A breaker's winding handle, bent from 20 x 8 mm flat bar, needs a hub that turns on a pressed-in bush, 23 mm outside and 20 mm long, and drives an 18-tooth ratchet beside it, two teeth a stroke with at least 3.5° over at each end. It runs between that ratchet and a pinion, which stand 20.6 mm apart. From the bush's axis, the handle's lower leg has its top face 33 mm below and its end 38.8 mm in front, and joins the upright, whose rear face is 58.8 mm in front, in a bend of 12 mm inside radius; the driving pawl's 8 mm pin sits 18.2 mm behind and 40.5 mm below, two 4 mm pins that hold springs, one from each side, 48 mm behind and 37.7 mm below, and a fixed 10 mm stop pin 4.9 mm behind and 47.7 mm below. The hand pulls forward with up to 250 N, 163 mm above the axis; 800 a year are needed.

All the neighbours lie in one plane, so the hub is a flat profile. It is laser cut from 25 mm S355 and milled on both faces to 20 mm, as wide as the handle's bar. S355 welds well, and the foot is shaped to fill the handle's lower bend and be welded there. The weld runs across the foot's upper end and along both sides, but not across the end of the handle's leg: when the pull ends, the stop pin stands 1.9 mm from that. At the sides foot and bar are flush, so the seams there lie in 4 mm bevels and are ground level. Bore and pin holes are finished after welding, so distortion doesn't count. The hub's faces are milled before it, so that the cutter doesn't take the side seams away. Plate rolled to 20 mm wouldn't do: it can be 1 mm over, and wouldn't go into the 20.6 mm between pinion and ratchet, or 0.6 mm under, with nothing left to mill.

The hand's 250 N x 0.163 m = 41 N m becomes about 1.5 kN at the pawl. The lug for its pin has a radius of 10 mm, 6 mm round the hole. The ring round the bush has a radius of 18 mm, which leaves 6.5 mm.

The flanks also serve as stops. At rest the lug's edge lies on the fixed pin, and at the end of the pull the foot's edge does. That gives 47.5°: two teeth of 20° and 7.5° to spare.

The model, in build123d:

```python
"""Handle hub. Its foot is welded into the handle's lower bend."""

from math import acos, atan2, cos, degrees, dist, radians, sin, tan
from build123d import *

O = (0, 0)


def pol(centre, radius, angle):
    return (centre[0] + radius * cos(radians(angle)), centre[1] + radius * sin(radians(angle)))


def heading(a, b):
    return degrees(atan2(b[1] - a[1], b[0] - a[0]))


def swung(point, angle, centre=O):
    return pol(centre, dist(centre, point), heading(centre, point) + angle)


def rel(point, origin):
    return (point[0] - origin[0], point[1] - origin[1])


def tangent(point, radius, hand):
    """Where a line from the point touches a circle about the origin: anticlockwise of it for hand 1, clockwise for -1."""
    return pol(O, radius, heading(O, point) + hand * degrees(acos(radius / dist(O, point))))


HANDLE_W = 20
HANDLE_T = 8
HANDLE_Y = -27
HANDLE_LOW = 76
HANDLE_BEND = 12
HANDLE_BACK, HANDLE_HUB = 1, 18  # where its legs end, and its hub's radius
BUSH_D = 23
CAM = (75, 202)
MODULE = 2
WHEEL_TEETH = 72
PINION_TEETH = 20
PINION_ANGLE = 247.5
PINION = pol(CAM, MODULE * (WHEEL_TEETH + PINION_TEETH) / 2, PINION_ANGLE)
PAWL_PIVOT, PAWL_TAIL = (36, -26), -45  # seen from the wheel's centre, with the pawl's tip at angle 0
DRIVE_PAWL_AT = -30
DRIVE_RIDE = 1.9
HANDLE_LUG = swung(PAWL_PIVOT, DRIVE_PAWL_AT)
LUG_R = 10
HANDLE_HEEL, HANDLE_TOE = rel((HANDLE_BACK, HANDLE_LOW + HANDLE_T), PINION), rel((HANDLE_Y + HANDLE_T, HANDLE_LOW + HANDLE_T + HANDLE_BEND + 4), PINION)
RETURN_SPAN = 31
HOOK_D = 4


def outline(*corners):
    """A face through corners (u, v), or (u, v, radius) where the corner is rounded."""
    if sum(a[0] * b[1] - b[0] * a[1] for a, b in zip(corners, corners[1:] + corners[:1])) < 0:
        corners = corners[::-1]
    runs = []
    for before, corner, after in zip(corners[-1:] + corners[:-1], corners, corners[1:] + corners[:1]):
        at = Vector(corner[:2])
        if len(corner) == 2:
            runs.append((at,))
            continue
        back, on = (Vector(before[:2]) - at).normalized(), (Vector(after[:2]) - at).normalized()
        half, radius = acos(back.dot(on)) / 2, corner[2]
        runs.append((at + back * radius / tan(half), at + (back + on).normalized() * (radius / sin(half) - radius), at + on * radius / tan(half)))
    edges = []
    for run, following in zip(runs, runs[1:] + runs[:1]):
        if len(run) == 3:
            edges.append(Edge.make_three_point_arc(*run))
        if (following[0] - run[-1]).length > 1e-6:
            edges.append(Edge.make_line(run[-1], following[0]))
    return Face(Wire(edges))


def arm(a, ra, b, rb):
    """A lever's arm: two circles and their common tangents."""
    along, lean = heading(a, b), degrees(acos((ra - rb) / dist(a, b)))
    p, q, r, s = pol(a, ra, along - lean), pol(b, rb, along - lean), pol(b, rb, along + lean), pol(a, ra, along + lean)
    return Face(Wire([Edge.make_line(p, q), Edge.make_three_point_arc(q, pol(b, rb, along), r), Edge.make_line(r, s), Edge.make_three_point_arc(s, pol(a, ra, along + 180), p)]))


def slab(sketch, z0, z1, mode=Mode.ADD, on=Plane.XY):
    """Extrudes a sketch from z0 to z1 above the plane."""
    extrude(on.offset(z0) * sketch, amount=z1 - z0, dir=on.z_dir, mode=mode)


def holes(d, *places):
    """Holes right through, along Z."""
    with Locations(*places):
        Hole(d / 2)


def pawl_places(centre, tip_at, hand=1, ride=0, pull=75):
    """A pawl's pivot, the pin on its tail and its spring's anchor; hand -1 for one that drives clockwise."""
    pin = pol(PAWL_PIVOT, 13, PAWL_TAIL - ride)
    return [pol(centre, dist(O, q), tip_at + hand * heading(O, q)) for q in (PAWL_PIVOT, pin, pol(pin, RETURN_SPAN, pull))]


DRIVE_PAWL = pawl_places(PINION, DRIVE_PAWL_AT, ride=DRIVE_RIDE, pull=60)

anchor = rel(DRIVE_PAWL[2], PINION)
foot = outline(tangent(HANDLE_TOE, HANDLE_HUB, -1), HANDLE_TOE, (HANDLE_TOE[0], HANDLE_HEEL[1], HANDLE_BEND), HANDLE_HEEL, tangent(HANDLE_HEEL, HANDLE_HUB, 1))
with BuildPart() as p:
    for sketch in (arm(O, HANDLE_HUB, HANDLE_LUG, LUG_R), arm(O, HANDLE_HUB, anchor, 6), outline(O, HANDLE_LUG, anchor), foot):
        slab(sketch, -HANDLE_W / 2, HANDLE_W / 2)
    holes(BUSH_D, O)
    holes(8, HANDLE_LUG)
    holes(HOOK_D, anchor)

result = p.part
```
